This is the C-shaped body of a sheet punching unit on a press bed; it holds a 19.03 mm die, 19.05 mm long with its face 88.9 mm above the bed, and guides a 19.02 mm sliding sleeve above it on the same axis, from 97.5 to 127 mm. The die passes up to 76 kN down to the bed, slugs up to 12 mm must leave at the front, and sheet must reach 190 mm behind the axis; a 9.525 mm pilot pin sits on the axis, a 1/2 in hold-down bolt 75 to 150 mm behind it, an edge stop's 14 mm tongue slides along the upper arm, a 10-32 side screw holds the die at 74 mm, and a 2 x 11 mm strip catches the sleeve. Units stand at 35 mm pitch, and the body may be 340 mm long and weigh 5.2 kg; 1,000 are needed a year.

The mass limit decides the process. A steel plate of this outline with both slots cut weighs about 5.9 kg, so I sand cast the body in GJS-600, with panels sunk 2.4 mm into its sides.

One core forms the slots in both arms, 14.3 mm wide and 136.5 mm long. The upper slot has stock for milling, because it guides the edge stop. A second core forms the slug chute, whose 45° floor leads out of the front.

Sleeve bore and die seat are one 19.05 mm diameter, so one boring pass keeps them in line. A 12.7 mm slug hole leaves about 140 mm² of ledge under the die. At 76 kN that is 543 N/mm². This is above the iron's yield of about 370, but the ledge is pressed only locally and the iron round it backs it, as under a screw head, where GJS-600 bears about 900 N/mm².

The casting parts on its middle plane, with 1.5° draft. Sides, base, top and the faces round the sheet gap are milled.

The part in CadQuery (millimetres):

```python
"""Holder."""

import cadquery as cq
from math import cos, radians, sqrt, tan

WIDTH, LENGTH, THROAT = 31.75, 301.6, 219.1
DIE_HEIGHT = 88.9
NOSE, NOSE_R = 12.7, 20  # front of both noses, and their radius in plan
BACK = NOSE - LENGTH
TOP, NOSE_TOP, ARM_UNDER, PLATFORM, ARM_LOWER = 139.7, 127, 97.5, 78, 39.5
STEP_X, STEP_R = -51, 5  # the upper arm falls at 45 degrees to its nose
TOP_CORNER, HEEL_X, HEEL = 28, -242, 5  # the rear corners are cut off: the upper at 45 degrees, the lower along the ramp
RAMP_X, RAMP_ANGLE = -187, 42  # the floor of the throat rises to its back wall
PLATFORM_X, PEDESTAL_ANGLE = -29.5, 23
CHEEK_Z, CHEEK = 55, 1.5  # above this height the pedestal's sides lean in, as cast
THROAT_R, RAMP_R, CORNER_R, SMALL_R, ROOT_R = 10, 16, 6, 3, 2
RIM, BASE_RIM, PANEL_DEPTH, PANEL_R = 5, 10, 2.4, 4
UPPER_PANEL_X, LOWER_PANEL_X = -26, -31  # where the panels' slanted ends point
SLOT_FRONT, SLOT_LENGTH, SLOT_WIDTH = -46.5, 136.5, 14.3  # both arms; the lower takes a 1/2 in hold-down bolt
CHUTE_WIDTH, CHUTE_ROOF, CHUTE_SILL = 14.3, 53, 20
CHUTE_BACK = -8  # the chute's floor falls at 45 degrees from here
DRAFT, PANEL_DRAFT, STOCK, PRINTS, EDGE = 1.5, 20, 2, 25, 1
BORE = 19.05  # 3/4 in H7: guide bore and die seat in line
SLUG_HOLE, SEAT_R = 12.7, 0.2
PILOT_LENGTH = 19.05
PILOT_PROUD = 4
PILOT_XS, PILOT_HOLE = (0, -38.1), 9.5  # 1 1/2 in template spacing
PILOT_DEPTH, PILOT_DRILL = PILOT_LENGTH - PILOT_PROUD, 9.2  # the pin is pressed home on the reamed step
TAP_ROOM, REAM_ROOM, POINT_SLOPE = 3, 1, tan(radians(20))  # under blind holes, drilled with a 140 degree point
CROSS_HOLE, CROSS_AT = 5, (-13, 67.5)
KEY_SCREWS = (-18, 101.5), (-21.5, 73)  # tapped from the far side to lock the keys of shaped tooling
KEY_HOLE, KEY_DEPTH, KEY_ENDS = 4, WIDTH / 2, (-25, -36)  # the keys' bores are drilled from the front
BREAK = 0.5
UNC_8 = (4.17, 0.794, 3.45)
UNF_10 = (4.83, 0.794, 4.05)
UNC_1_4 = (6.35, 1.27, 5.1)
DIE_LENGTH = 19.05
SEAT = DIE_HEIGHT - DIE_LENGTH
SET_Z = 74
RETAINER_X = -19
RETAINER_WIDTH = 11
RETAINER_THICK = 2
RETAINER_SLIDE = 2
RETAINER_TAIL = 10
RETAINER_PLAY = 0.25
RETAINER_TAP = 18
POCKET_X = RETAINER_X - RETAINER_TAIL - RETAINER_SLIDE + RETAINER_WIDTH / 2


def rounded(corners):
    """A closed wire from corners (x, z, radius)."""
    points = [cq.Vector(x, z, 0) for x, z, _ in corners]
    face = cq.Face.makeFromWires(cq.Wire.makePolygon(points, close=True))
    for point, (_, _, radius) in zip(points, corners):
        if radius:
            corner = min(face.Vertices(), key=lambda v: (v.Center() - point).Length)
            face = face.fillet2D(radius, [corner])
    return face.outerWire()


def drafted(profile, start, amount, angle):
    """A side profile extruded from y = -start towards -y, its walls leaning in by the angle."""
    end = profile.offset2D(-abs(amount) * tan(radians(angle)), "intersection")[0]
    solid = cq.Solid.makeLoft([profile, end.translate(cq.Vector(0, 0, amount))])
    return cq.Workplane(obj=solid).rotate((0, 0, 0), (1, 0, 0), 90).translate((0, -start, 0))


def outline(stock=0):
    """The holder from the side, with stock on the faces that are milled."""
    front, ramp = NOSE + 5, tan(radians(RAMP_ANGLE))
    pedestal = tan(radians(PEDESTAL_ANGLE))
    return rounded([
        (front, -stock, 0),
        (front, PLATFORM + stock, 0),
        (PLATFORM_X + stock * pedestal, PLATFORM + stock, 0),
        (PLATFORM_X - (PLATFORM - ARM_LOWER) * pedestal, ARM_LOWER, THROAT_R),
        (RAMP_X, ARM_LOWER, RAMP_R),
        (-THROAT, ARM_LOWER + (THROAT + RAMP_X) * ramp, RAMP_R),
        (-THROAT, ARM_UNDER - stock, THROAT_R),
        (front, ARM_UNDER - stock, 0),
        (front, NOSE_TOP + stock, 0),
        (STEP_X + TOP - NOSE_TOP - stock, NOSE_TOP + stock, STEP_R),
        (STEP_X - stock, TOP + stock, 0),
        (BACK + TOP_CORNER + stock, TOP + stock, 0),
        (BACK, TOP - TOP_CORNER, CORNER_R),
        (BACK, HEEL + (HEEL_X - BACK) * ramp, CORNER_R),
        (HEEL_X, HEEL, SMALL_R),
        (HEEL_X, -stock, 0),
    ])


def panel():
    """The sunk field inside the rim."""
    ramp, shift = tan(radians(RAMP_ANGLE)), RIM / cos(radians(RAMP_ANGLE))
    top, under, lower = TOP - RIM, ARM_UNDER + RIM, ARM_LOWER - RIM
    back, throat, corner = BACK + RIM, -THROAT - RIM, TOP_CORNER - RIM * (2 - sqrt(2))
    return rounded([
        (LOWER_PANEL_X, BASE_RIM, PANEL_R),
        (LOWER_PANEL_X - (lower - BASE_RIM), lower, RAMP_R),
        (RAMP_X + (RIM - shift) / ramp, lower, RAMP_R + RIM),
        (throat, ARM_LOWER + (RAMP_X - throat) * ramp - shift, RAMP_R + RIM),
        (throat, under, THROAT_R + RIM),
        (UPPER_PANEL_X, under, PANEL_R),
        (UPPER_PANEL_X - (top - under), top, PANEL_R),
        (back + corner, top, PANEL_R),
        (back, top - corner, PANEL_R),
        (back, HEEL + (HEEL_X - back) * ramp + shift, PANEL_R),
        (HEEL_X + (HEEL + shift - BASE_RIM) / ramp, BASE_RIM, PANEL_R),
    ])


def casting():
    """The solid ductile iron blank, parted on y = 0."""
    half = WIDTH / 2 + STOCK
    blank = (
        drafted(outline(STOCK), 0, half, DRAFT)
        .cut(drafted(panel(), half, -STOCK - PANEL_DEPTH, PANEL_DRAFT))
        .faces("|Y").faces(">Y[-2]").edges().fillet(ROOT_R)
    )
    cheek = (  # the pedestal's leaning side
        cq.Workplane("YZ", origin=(SLOT_FRONT, 0, 0))
        .polyline([(-half, CHEEK_Z - STOCK), (-WIDTH / 2, CHEEK_Z), (CHEEK - WIDTH / 2, PLATFORM + STOCK), (-half, PLATFORM + STOCK)])
        .close()
        .extrude(-2 * SLOT_FRONT)
    )
    plan = (  # the round front of both noses
        cq.Workplane("XY", origin=(0, 0, -2 * STOCK))
        .moveTo(NOSE - NOSE_R, -NOSE_R)
        .threePointArc((NOSE, 0), (NOSE - NOSE_R, NOSE_R))
        .hLine(-LENGTH)
        .vLine(-2 * NOSE_R)
        .close()
        .extrude(TOP + 4 * STOCK)
    )
    return blank.cut(cheek).mirror("XZ", union=True).intersect(plan)


def slot_core():
    """One core forms the slots of both arms."""
    return (
        cq.Workplane("XY", origin=(SLOT_FRONT - SLOT_LENGTH / 2, 0, -PRINTS))
        .slot2D(SLOT_LENGTH, SLOT_WIDTH)
        .extrude(TOP + 2 * PRINTS)
    )


def chute_core():
    """The slug chute, open to the front."""
    side = rounded([(NOSE + PRINTS, CHUTE_SILL, 0), (NOSE + PRINTS, CHUTE_ROOF, 0), (CHUTE_BACK, CHUTE_ROOF, PANEL_R),
                    (CHUTE_BACK, CHUTE_SILL + NOSE - CHUTE_BACK, PANEL_R), (NOSE, CHUTE_SILL, 0)])
    return (
        cq.Workplane("XZ", origin=(0, CHUTE_WIDTH / 2, 0))
        .placeSketch(cq.Sketch().face(side))
        .extrude(CHUTE_WIDTH)
        .faces("|Y").edges("not >X").fillet(SMALL_R)
    )


def milled():
    """The milled envelope: sides, base, top, nose, gap and edge chamfers."""
    flat = WIDTH / 2 - EDGE
    return (
        cq.Workplane("XZ")
        .placeSketch(cq.Sketch().face(outline()))
        .extrude(flat)
        .union(drafted(outline(), flat, EDGE, 45))
        .mirror("XZ", union=True)
    )


def blind(d, depth, drill, beyond):
    """A tapped or reamed hole down from z = 0, with the drilled hole and its point beyond."""
    return (
        cq.Workplane("XZ")
        .polyline([
            (0, 0),
            (d / 2, 0),
            (d / 2, -depth),
            (drill / 2, -depth),
            (drill / 2, -depth - beyond),
            (0, -depth - beyond - drill / 2 * POINT_SLOPE),
        ])
        .close()
        .revolve(360, (0, 0, 0), (0, 1, 0))
    )


def countersink(d):
    """A 45 degree cone down from z = 0 that breaks the edge of a hole."""
    r = d / 2 + BREAK
    return cq.Workplane(obj=cq.Solid.makeCone(r, 0, r, cq.Vector(0, 0, 0), cq.Vector(0, 0, -1)))


holder = casting().cut(slot_core()).cut(chute_core()).intersect(milled())

# guide bore, die seat and slug hole
bore = (
    cq.Workplane("XY", origin=(0, 0, NOSE_TOP))
    .circle(BORE / 2)
    .extrude(SEAT - NOSE_TOP)
    .faces("<Z").edges().fillet(SEAT_R)
)
slug_hole = (
    cq.Workplane("XY", origin=(0, 0, NOSE_TOP))
    .circle(SLUG_HOLE / 2)
    .extrude(-(NOSE_TOP - CHUTE_ROOF + 5))
)
holder = holder.cut(bore).cut(countersink(BORE).translate((0, 0, NOSE_TOP))).cut(slug_hole)

# pocket of the guide retainer
pocket_width = RETAINER_WIDTH + 2 * RETAINER_PLAY
pocket = (
    cq.Workplane("XY", origin=(POCKET_X / 2, 0, NOSE_TOP))
    .slot2D(pocket_width - POCKET_X, pocket_width)
    .extrude(-RETAINER_THICK)
)
retainer_tap = blind(UNC_1_4[0], RETAINER_TAP, UNC_1_4[2], TAP_ROOM)
holder = holder.cut(pocket).cut(retainer_tap.translate((RETAINER_X, 0, NOSE_TOP)))

# pilot holes, up from the base
pilot = (
    blind(PILOT_HOLE, PILOT_DEPTH, PILOT_DRILL, REAM_ROOM)
    .union(countersink(PILOT_HOLE))
    .rotate((0, 0, 0), (1, 0, 0), 180)
)
for x in PILOT_XS:
    holder = holder.cut(pilot.translate((x, 0, 0)))

# cross hole and set screw, from the near side
near = cq.Workplane("XZ", origin=(0, -WIDTH / 2, 0))
holder = holder.cut(near.pushPoints([CROSS_AT]).circle(CROSS_HOLE / 2).extrude(-WIDTH))
holder = holder.cut(near.pushPoints([(0, SET_Z)]).circle(UNF_10[0] / 2).extrude(-WIDTH / 2))

# key screws and the keys' bores
key_screw = blind(UNC_8[0], KEY_DEPTH, UNC_8[2], TAP_ROOM).rotate((0, 0, 0), (1, 0, 0), -90)
for (x, z), end in zip(KEY_SCREWS, KEY_ENDS):
    key_bore = cq.Workplane("YZ", origin=(NOSE, 0, z)).circle(KEY_HOLE / 2).extrude(end - NOSE)
    holder = holder.cut(key_screw.translate((x, WIDTH / 2, z))).cut(key_bore)

result = holder
```
